Holds motor, rotor shaft and gears together in each corner of a toy quadcopter. 400,000 a year. Datum: rotor axis, z from the floor, x outward along the arm, mm.

- Motor: can 6 x 15, axis at x −5.85, top at z 23. Runs warm, 1.6 mN m stalled. Its leads pass inward beside it.
- Rotor shaft in two oil-filled bushes, 3 across and 2 long: undersides at z 14.4 and 22.1. Lift 0.19 N.
- Wheel 9.4 across, z 25.4 to 27.2, fitted from above. Pinion 3.5 across, z 24.2 to 27.4. Centres 5.78 to 5.97 apart.
- Body: seat 12.7 across at z 17.4. Above z 19.5 the opening is 12.1 across (6.3 outboard), with an 8.2 lobe round the motor.
- Foot from below: inside 7.7 across at z 10.4, 9.4 from z 15.
- Lamp board: 5.3 across, 0.8 thick, flat at x 2.3, underside z 10.4.
- Propeller blades above z 31.

The gear centres may wander by barely 0.2 mm in all, so motor seat and both bush seats are in one moulding. Glass-filled nylon keeps its shape beside a warm motor and tolerates the bushes' oil.

Each seat has six crush ribs: 0.07 mm tight on the can, 0.05 mm on the bushes. The crests yield before the wall does, which takes up the tolerance without splitting it. The motor goes in from below, up to a shoulder, and is held over its top 4 mm.

A central tube carries the bushes, 7.7 mm between their middles. A 12.6 mm collar sits in the body and is trapped there. The motor's lobe starts at z 18.9, which is 1.5 mm above the seat, so the leads pass underneath.

Three fins, 1.1 mm thick at the top, tie the tube to the tower. They run down to carry the lamp board and guide the foot on. One is set closer in for the board's flat. The rim round the wheel rises to z 27.0, and to 27.6 outboard and over the motor.

CAD program (build123d, mm):

```python
"""Motor carrier."""

from functools import cache
from math import copysign, radians, tan
from build123d import *

MODULE = 0.3
PINION_TEETH, WHEEL_TEETH = 9, 30
MOTOR_X = -MODULE * (PINION_TEETH + WHEEL_TEETH) / 2
MOTOR_D = 6
MOTOR_TOP = 23
BUSH_D, BUSH_LENGTH, BUSH_PROUD = 3, 2, 0.1  # sintered bush 1.5 G7 x 3 x 2
MOTOR_PRESS = 0.07
BUSH_PRESS = 0.05
SEAT_RIBS, RIB_CREST, RIB_RELIEF = 6, 0.08, 0.1  # crush ribs: their crests yield before the wall round them does
WALL = 1
DRAFT = 1
GAP = 0.1
RING_BOTTOM = 16.4
SEAM_LOW = 19.5
TOWER_R, TOWER_LOBE_R, TOWER_TOP, TOWER_BEVEL = 5.95, 4, 27.6, 0.5
TOWER_PAD, TOWER_PAD_WIDTH = 0.25, 7.4  # the raised panel on the tower's outer side
RIM_DIP = 0.6  # of the tower's rim, between that panel and the motor's lobe
GEAR_ROOM_R, PINION_ROOM_R = 4.9, 2.5  # they leave the rim 0.9 thick
CARRIER_BOTTOM, COLLAR_R, DECK_TOP = RING_BOTTOM + WALL, 6.3, MOTOR_TOP + WALL
MOTOR_SHOULDER_R = 2.1
TUBE_R, TUBE_BORE_R, TUBE_BOTTOM = 2.6, 1.15, 14.5
LOBE_BOTTOM = 18.9  # the leads pass under the lobe, on both sides of the motor
FIN_ANGLES, FIN_THICK, FIN_LEDGE = (0, 115, -115), 1.1, 0.3  # they carry the lamp board and pilot the foot
FOOT_TOP_R = 5.7
FOOT_LOW_R = 3.55
FOOT_LOW = 2.2
FOOT_WALL = 1
FOOT_TAB_TOP = 15
LAMP_BOARD_D, LAMP_BOARD_FLAT, LAMP_BOARD_Z = 5.3, 2.3, 10.4
PCB = 0.8
SLOPE = tan(radians(DRAFT))


def level(z):
    return Plane.XY.offset(z)


def outline(points, plane=Plane.XY):
    return Face(Wire.make_polygon([plane.from_local_coords(tuple(p)[:2]) for p in points]))


def turned(*points):
    """A solid of revolution about z from (radius, height) points."""
    with BuildPart() as solid:
        revolve(outline(points, Plane.XZ), Axis.Z)
    return solid.part


def peg(d, root, tip, draft=DRAFT):
    """A boss or core pin, d across at the height root, drafted toward tip."""
    return turned((0, root), (d / 2, root), (d / 2 - abs(tip - root) * tan(radians(draft)), tip), (0, tip))


def pad(x0, x1, y0, y1, root, tip, draft=DRAFT):
    """A rib or pocket of these sizes at the height root, drafted toward tip."""
    lean = abs(tip - root) * tan(radians(draft))
    with BuildPart() as solid:
        loft([outline([(x0 + k, y0 + k), (x1 - k, y0 + k), (x1 - k, y1 - k), (x0 + k, y1 - k)], level(z)) for k, z in ((0, root), (lean, tip))], ruled=True)
    return solid.part


def ribbed_seat(d, press, mouth, floor):
    """The room for a can or bush of diameter d: a clear bore with crush ribs, whose crests take the press and have a lead-in."""
    crest, bore, way = (d - press) / 2, d / 2 + RIB_RELIEF, copysign(1, floor - mouth)
    apex = crest - RIB_CREST / 2
    with BuildPart() as room:
        with BuildSketch(level(mouth - way * GAP)):
            Circle(bore)
            with PolarLocations(apex, SEAT_RIBS, 180 / SEAT_RIBS):
                Polygon((0, 0), (0.5, -0.5), (0.5, 0.5), align=None, mode=Mode.SUBTRACT)
        extrude(amount=floor - mouth + way * GAP)
        add(turned((0, mouth - way * GAP), (bore + 0.1, mouth - way * GAP), (crest, mouth + way * 0.4), (crest, floor), (0, floor)))
    return room.part


def carrier_pocket():
    """The room between bearing tube and tower, cored from below."""
    with BuildPart() as room:
        add(peg(2 * (TOWER_R - WALL) - 0.04, CARRIER_BOTTOM - 1, MOTOR_TOP))
        add(peg(2 * TOWER_LOBE_R + 0.1, MOTOR_TOP + 0.1, TUBE_BOTTOM).moved(Pos(MOTOR_X, 0)), mode=Mode.SUBTRACT)
    return room.part


def tower_pad(grow, top):
    r, root = TOWER_R + TOWER_PAD + grow, SEAM_LOW - 0.2
    with BuildPart() as panel:
        add(turned((0, root), (r, root), (r - (top - root) * SLOPE / 2, top - 2 * TOWER_BEVEL), (r - 0.9 * TOWER_BEVEL, top), (0, top)))
        add(pad(1, 2 * TOWER_R, -TOWER_PAD_WIDTH / 2 - grow, TOWER_PAD_WIDTH / 2 + grow, SEAM_LOW - 1, top + 1), mode=Mode.INTERSECT)
    return panel.part


def foot_radius(z):
    """Of the foot's cone, outside."""
    return FOOT_LOW_R + (FOOT_TOP_R - FOOT_LOW_R) * min((z - FOOT_LOW) / (FOOT_TAB_TOP - FOOT_LOW), 1)


def fin(seat):
    """A web from the bearing tube to the tower. Below, its outer edge follows the foot, and a ledge at the radius seat takes the lamp board."""
    tip, ledge, ceiling = LAMP_BOARD_Z - 0.2, LAMP_BOARD_Z + PCB, MOTOR_TOP + GAP
    inside = lambda z: foot_radius(z) - FOOT_WALL - 1.5 * GAP
    edge = [(seat + 0.15, tip), (inside(tip), tip), (inside(FOOT_TAB_TOP), FOOT_TAB_TOP), (inside(FOOT_TAB_TOP) + 0.03, CARRIER_BOTTOM + 0.3), (TOWER_R - WALL / 2, CARRIER_BOTTOM + 0.3),
            (TOWER_R - WALL / 2, ceiling), (seat - FIN_LEDGE - 0.12, ceiling), (seat - FIN_LEDGE, ledge), (seat, ledge), (seat, LAMP_BOARD_Z)]
    with BuildPart() as web:
        extrude(outline(edge, Plane.XZ), FIN_THICK, both=True)
        add(pad(0, 2 * TOWER_R, -FIN_THICK / 2, FIN_THICK / 2, ceiling + GAP, tip - GAP, 0.55), mode=Mode.INTERSECT)
    return web.part


@cache
def make_motor_carrier():
    seat, lean, rim = BUSH_LENGTH - BUSH_PROUD, (TOWER_TOP - SEAM_LOW) * SLOPE / 2, TOWER_TOP - RIM_DIP
    with BuildPart() as carrier:
        add(turned((0, CARRIER_BOTTOM), (COLLAR_R, CARRIER_BOTTOM), (COLLAR_R - 0.04, SEAM_LOW), (TOWER_R, SEAM_LOW), (TOWER_R - lean - 0.02, rim), (0, rim)))
        add(tower_pad(0, TOWER_TOP))
        with Locations((MOTOR_X, 0)):
            add(turned((0, LOBE_BOTTOM), (TOWER_LOBE_R, LOBE_BOTTOM), (TOWER_LOBE_R - lean - 0.02, TOWER_TOP - 1.4), (TOWER_LOBE_R - TOWER_BEVEL, TOWER_TOP), (0, TOWER_TOP)))
        add(carrier_pocket(), mode=Mode.SUBTRACT)  # pocket, way of the leads, bearing tube and seats
        add(pad(-3 * TOWER_R, -1.7, -TOWER_LOBE_R, TOWER_LOBE_R, CARRIER_BOTTOM - 1, LOBE_BOTTOM), mode=Mode.SUBTRACT)
        add(peg(2 * TUBE_R, MOTOR_TOP + 0.1, TUBE_BOTTOM, 0.55))
        for angle in FIN_ANGLES:
            add(fin(LAMP_BOARD_D / 2 + 0.03 if angle else LAMP_BOARD_FLAT + 0.03), rotation=(0, 0, angle))
        add(peg(2 * GEAR_ROOM_R + 0.08, TOWER_TOP + 0.1, DECK_TOP, 0.5), mode=Mode.SUBTRACT)
        with Locations((MOTOR_X, 0)):
            add(peg(2 * PINION_ROOM_R + 0.1, TOWER_TOP + 0.1, DECK_TOP), mode=Mode.SUBTRACT)
            add(peg(2 * MOTOR_SHOULDER_R, DECK_TOP + 0.1, MOTOR_TOP - 0.1), mode=Mode.SUBTRACT)
            add(ribbed_seat(MOTOR_D, MOTOR_PRESS, LOBE_BOTTOM, MOTOR_TOP), mode=Mode.SUBTRACT)  # for the 6 mm can
        add(ribbed_seat(BUSH_D, BUSH_PRESS, TUBE_BOTTOM, TUBE_BOTTOM + seat), mode=Mode.SUBTRACT)
        add(ribbed_seat(BUSH_D, BUSH_PRESS, DECK_TOP, DECK_TOP - seat), mode=Mode.SUBTRACT)
        add(peg(2 * TUBE_BORE_R + 0.15, TUBE_BOTTOM, DECK_TOP, 0.55), mode=Mode.SUBTRACT)
    return carrier.part


result = make_motor_carrier()
```
